Each time the owner of a pool robot pushes its basket home, a wheel on the basket must find this pinion again and be driven by it. The wheel is glass-filled PBT with 24 pointed teeth of module 2 at 25 degrees, 53.3 mm over the tips and 7 wide. It should turn at 13/24 of the motor's speed. Centres are 37.15 mm when latched and close to 36.74 as the basket meets its stop, and the wheel may sit 0.7 mm to either side. The motor's shaft is 3 mm across with a flat 8 mm long, 2.5 across it; a push-on washer 9.7 mm across keeps the pinion on and may not stand beyond the shaft's end. Torque reaches 0.043 N m, in splashing pool water without grease.

The ratio asks for 13 teeth. The load is small: 0.043 N m at a 13 mm pitch radius is 3.3 N, under 2 MPa in a tooth. So the coarse module serves the loose centres, not strength.

Acetal runs unlubricated in water and against the PBT wheel, and is injection moulded with the teeth in one mould half. The teeth run out to points, so two tips can't rest on each other as the basket shuts. Pointed tips need deep roots, 3.1 mm below the pitch line. That leaves 0.6 mm under the wheel's tips when latched and still 0.2 at the stop. Usual roots of 2.5 would touch there.

It is 8 mm wide, 1 more than the wheel, for the basket's side play. The D-shaped bore is 0.06 under the shaft, for a press fit. A recess 15.8 mm across and 2.8 deep lets the washer sit on the web, inside the shaft's length.

CAD program (FreeCAD, mm):

```python
"""Paddle pinion. It lies between the end of the shaft's flat and a push-on retainer on its web."""

import math
import FreeCAD as App
import Part
from FreeCAD import Vector

MODULE = 2
PRESSURE_ANGLE = 25
PINION_TEETH = 13
GEAR_W = 7
DEDENDUM = 1.55 * MODULE
PINION_W = GEAR_W + 1
WEB_T = 2.4
MOTOR_SHAFT = 3
MOTOR_FLAT = 1


def peg(d, start, end):
    """A round pin or boss, d across."""
    return Part.makeCylinder(d / 2, end - start, Vector(0, 0, start))


def block(x0, x1, y0, y1, z0, z1):
    return Part.makeBox(x1 - x0, y1 - y0, z1 - z0, Vector(x0, y0, z0))


def gear_outline(teeth, backlash=0.15):
    """Involute teeth, run out to points so that they find one another as the basket shuts; the first one points along x."""
    pitch = MODULE * teeth / 2
    base, root = pitch * math.cos(math.radians(PRESSURE_ANGLE)), pitch - DEDENDUM
    involute = lambda r: math.sqrt(max(r * r / base ** 2 - 1, 0)) - math.acos(min(base / r, 1))
    half = lambda r: (math.pi * MODULE / 2 - backlash) / (2 * pitch) + involute(pitch) - involute(r)
    spot = lambda r, a: Vector(r * math.cos(a), r * math.sin(a), 0)
    tip = next(r for r in (pitch + 0.01 * k for k in range(400)) if half(r) <= 0)
    foot, step, edges = max(base, root + 0.2), 2 * math.pi / teeth, []
    for k in range(teeth):
        rise, fall = ([*(spot(r, k * step + side * half(r)) for r in (foot, pitch)), spot(tip, k * step)] for side in (-1, 1))
        before, after, onward = (spot(root, k * step + a) for a in (-half(foot) - 0.1 / root, half(foot) + 0.1 / root, step - half(foot) - 0.1 / root))
        edges += [
            Part.LineSegment(before, rise[0]).toShape(),
            Part.Arc(*rise).toShape(),
            Part.Arc(*fall[::-1]).toShape(),
            Part.LineSegment(fall[0], after).toShape(),
            Part.LineSegment(after, onward).toShape(),
        ]
    return Part.Face(Part.Wire(edges))


def flatted(d, start, end):
    return peg(d, start, end).common(block(-5, d / 2 - MOTOR_SHAFT / 2 + MOTOR_FLAT, -5, 5, start, end))


def gear(teeth, width, hub):
    """A wheel with its web in the middle."""
    rim, dish = MODULE * teeth / 2 - DEDENDUM - 2, (width - WEB_T) / 2
    wheel = gear_outline(teeth).extrude(Vector(0, 0, width))
    for z, way in ((0, 1), (width, -1)):
        at, axis = Vector(0, 0, z), Vector(0, 0, way)
        recess = Part.makeCone(rim, rim - 0.1, dish, at, axis)
        wheel = wheel.cut(recess.cut(Part.makeCone(hub / 2, hub / 2 + 0.1, dish, at, axis)))
    return wheel


RETAINER_Z = (PINION_W - WEB_T) / 2

wheel = gear(PINION_TEETH, PINION_W, 7.5)
wheel = wheel.cut(peg(12, 0, RETAINER_Z))
wheel = wheel.cut(flatted(MOTOR_SHAFT - 0.06, 0, PINION_W))

result = wheel.removeSplitter()
Part.show(result)
```
